The tall condenser of a rotary evaporator is steadied by a vertical rod. This part carries the rod's socket on the tilting head. Origin: the head's tilt axis; x runs down the shaft toward the flask, 30° below level, and z square to it, upward.

- Head: clamped between a flat pad in front and a 62 mm flange behind, by M5 screws at x = ±20.8, z = ±12.
- Rod socket: flat-backed, in the same plane as the pad, held by two M4 screws 26 mm apart. The lower one is at x = -108.4, z = -0.2.
- The rod must adjust about the lower screw, from 5° left to 15° right of vertical, seen from the front.
- Load: 30 N of glass, hanging 52 mm in front of the pad's plane. The upper clamp, 360 mm above the lower screw, may move 1 mm.
- The pad ends at z = 39; above that the casting stands 2.5 mm proud of it.
- The motor housing overhangs at z = 42.
- Solvent drips.
- 1,500 a year.

Pad and socket lie in one plane, so a flat plate joins them and nothing needs folding. It is laser-cut from 4 mm stainless 304 and tumbled, with no paint for solvent to lift.

Stiffness sets the thickness. The glass twists the plate with 30 × 54 = 1,620 N mm about its middle plane, over 77 mm of free length and 58 mm of height. The angle is 3 × 1,620 × 77 / (58 × 4³ × 77,000) = 0.0013 rad, which moves the upper clamp 0.5 mm. A 2 mm plate would twist eight times as much and miss the limit.

The lower socket screw has a close 4.2 mm hole, so the rod swings about it without shifting. The upper one runs in a 4.5 mm slot, curved to a 26 mm radius, over the 20° asked for.

The top edge is at z = 38, 1 mm below the step where the pad ends and 4 mm below the motor housing. The four head holes are 5.5 mm.

The model, in OpenSCAD:

```openscad
// Rod bracket. The rod's socket swings on the lower screw; the upper one runs in a slot, to set the rod parallel to the condenser.
// Drawn flat, as seen from the front: y here is the head's z, and the thickness rises from the flange's side (z = 0) to the pad's (z = 4).

$fn = 180;

CLEAR_4 = 4.5;
CLEAR_5 = 5.5;
TILT_RANGE = 5;
TILT = 30;
HEAD_X = -69;
HEAD_Z = 296;
BODY_HALF = 30;
PIVOT_R = 24;
PIVOT_ANGLES = [30, 150, 210, 330];
BRACKET_T = 4;
ROD_X = -163;
SOCKET_Z = 340;
SOCKET_HOLES = [10, 36];
PAD_TOP = 39;
eps = 0.01;

function polar(r, a) = r * [cos(a), sin(a)];

function unit(v) = v / norm(v);

// Points of an arc about c, from angle a to angle b
function arc(c, r, a, b) =
    let (n = max(1, ceil(abs(b - a) * $fn / 360)))
    [for (i = [0:n]) c + polar(r, a + (b - a) * i / n)];

// Arc in the corner q = [x, y, radius], between its neighbours p and s
function corner(p, q, s) =
    let (
        c = [q[0], q[1]],
        r = q[2],
        u = unit([p[0], p[1]] - c),
        v = unit([s[0], s[1]] - c),
        half = acos(u * v) / 2,
        m = c + unit(u + v) * r / sin(half),
        start = atan2(-u[1], -u[0]) - 90
    )
    arc(m, r, start, start + 180 - 2 * half);

// Corners [x, y, radius] of a convex outline, counterclockwise, become arcs.
function rounded(points) =
    let (n = len(points))
    [for (k = [0:n - 1])
        each corner(points[(k + n - 1) % n], points[k], points[(k + 1) % n])];

// A point of the stand, in the tilted frame of the head
function on_head(x, z) =
    let (dx = x - HEAD_X, dz = z - HEAD_Z)
    [dx * cos(TILT) - dz * sin(TILT), dx * sin(TILT) + dz * cos(TILT)];

low = on_head(ROD_X, SOCKET_Z + SOCKET_HOLES[0]);

// Slot of width w along an arc about c, with round ends
module slot_arc(c, r, a, b, w) {
    step = 360 / $fn;
    polygon(concat(
        arc(c, r + w / 2, a, b),
        arc(c + polar(r, b), w / 2, b + step, b + 180 - step),
        arc(c, r - w / 2, b, a),
        arc(c + polar(r, a), w / 2, a + 180 + step, a + 360 - step)
    ));
}

module plate() {
    difference() {
        linear_extrude(BRACKET_T)
            polygon(rounded([
                [BODY_HALF, -20, 4],
                [BODY_HALF, PAD_TOP - 1, 4],
                [-118, PAD_TOP - 1, 25],
                [-137, 29, 5],
                [-109, -20, 5]
            ]));
        translate([0, 0, -eps])
            linear_extrude(BRACKET_T + 2 * eps) {
                for (a = PIVOT_ANGLES)
                    translate(polar(PIVOT_R, a))
                        circle(d = CLEAR_5);
                translate(low)
                    circle(r = 2.1);
                slot_arc(low, SOCKET_HOLES[1] - SOCKET_HOLES[0],
                         90 + TILT - 3 * TILT_RANGE, 90 + TILT + TILT_RANGE, CLEAR_4);
            }
    }
}

plate();
```
